A submersible's two battery boxes slide in from astern on rails, and low stops take their corners. If the boat slams, a box could jump out of its stops. Design the piece above the lid that prevents this: four over each box, 16 a year.

Heights are from the lid's top face, widths from the box's centreline.
- Steel cross beams pass 30 mm above the lid; they are 80 mm wide, with corners rounded to 10 mm. One crosses 70 mm aft of the box's middle, the other 820 mm ahead of it. The pieces hang underneath, centred 300 mm each side.
- Screw heads on the lid, 5 mm high, sweep past out to 219 mm, and again from 359 mm outward.
- The lid is 12 mm plastic sheet, carried by the box's rim from 350 mm outward. The stops are 25 mm high.
- The box must still slide freely.

Assume a loaded box of 1.2 t is thrown upward with its own weight. The space floods with sea water.

Nothing here needs a shape beyond a block of the right height, so I saw it from round S355 bar and weld it to the beam.

Its length is 28 mm. That leaves 2 mm over the lid: enough for the box to slide, and far less than the 25 mm it would have to rise to leave its stops.

The diameter is a matter of the plastic lid. The box pushes up with 1,200 x 9.81 = 11.8 kN. Its middle lies almost under the aft beam, whose two pieces take 820 / 890 of that, so each presses with 5.4 kN. On a 60 mm disc that is 5,400 / 2,827 = 1.9 MPa, which does not crush the sheet.

Bending is harder on it, and this sum does not cover that: the lid lies free under the disc, and the rim begins 20 mm beyond the disc's edge. Before the boat goes to sea, a closed box must be pressed with 5.4 kN at the place of an aft disc, and the lid stiffened there if it yields.

Sixty millimetres is also the width of the beam's flat between its rounded corners, so the disc seats fully and can be welded all round. Centred at 300 mm, it spans 270 to 330 mm, clear of the lid's screws. It is solid, so there is no cavity for the sea to crush.

CAD program (build123d, mm):

```python
"""Battery keeper. Under a cross beam, just over a lid: the box slides in beneath it and cannot lift out of its stops.
Drawn from the beam's underside, with z running down toward the lid."""

from build123d import *

TUBE = 80
BEARER_Z = 310
LOW_Z = 930
TUB_H = 458
LID_T = 12
KEEPER_D = 60
KEEPER_PLAY = 2
BATTERY_RAIL_H = 40
TUB_Z = BEARER_Z + TUBE / 2 + BATTERY_RAIL_H


def annulus(d, bore_d=0):
    with BuildSketch() as section:
        Circle(d / 2)
        if bore_d:
            Circle(bore_d / 2, mode=Mode.SUBTRACT)
    return section.sketch


d = KEEPER_D
bore_d = 0
h = LOW_Z - TUBE / 2 - TUB_Z - TUB_H - LID_T - KEEPER_PLAY

with BuildPart() as part:
    extrude(annulus(d, bore_d), h)

result = part.part
```
